A motor overload relay has a heater strip hanging in a narrow pit of a phenolic moulding. When the motor stalls, the strip may reach about 570 °C, and the wall behind one of its legs needs protection.

- The pit is 38 mm deep. The wall is 11 mm wide at the mouth and narrows to 10.2 at the floor.
- The heater's leg is 8.4 mm wide and reaches to 2.6 mm above the floor. From its face to the wall there is 1.1 mm at the mouth and 0.7 at the leg's foot.
- A flat copper terminal lies across the edge of the mouth and must sit flat.
- The part must stay against the wall and insulate at 240 V.
- Three pits per relay: 9,000 a year.

Few sheet materials insulate and also stand a glimpse of 570 °C; mica does both, and it is sold in thin sheet that a steel-rule die cuts cleanly. A plain rectangle, cemented to the wall, is all the pit needs.

Thickness is settled by the 0.7 mm at the foot of the heater's leg. A 0.5 mm sheet leaves about 0.2 mm there and 0.6 at the mouth, so the strip hangs free, though with little to spare for a bent heater or thick cement.

At 9.8 mm wide it covers the 8.4 mm leg with 0.7 to spare on each side, and still fits the 10.2 mm at the pit's floor. It is 37.8 mm long, so it ends 0.2 mm below the mouth and does not lift the copper terminal.

The part in OpenSCAD (millimetres):

```openscad
// Pit liner. Shields the pit's wall from one leg of the heater.
// Drawn lying: X = 0 is the pit's mouth, with the floor toward -X; Z = 0 is the wall, with the heater toward +Z

$fn = 96;

RELAY_SEAT = 62;
HEATER_HALF = 4.2;
PIT_FLOOR = 24;
LINER_T = 0.5;

// A rectangular pad between the given limits.
module block(x, y, z) {
    translate([x[0], y[0], z[0]])
        cube([x[1] - x[0], y[1] - y[0], z[1] - z[0]]);
}

function span(half, middle = 0) = [middle - half, middle + half];

block([PIT_FLOOR - RELAY_SEAT, -0.2], span(HEATER_HALF + 0.7), [0, LINER_T]);
```
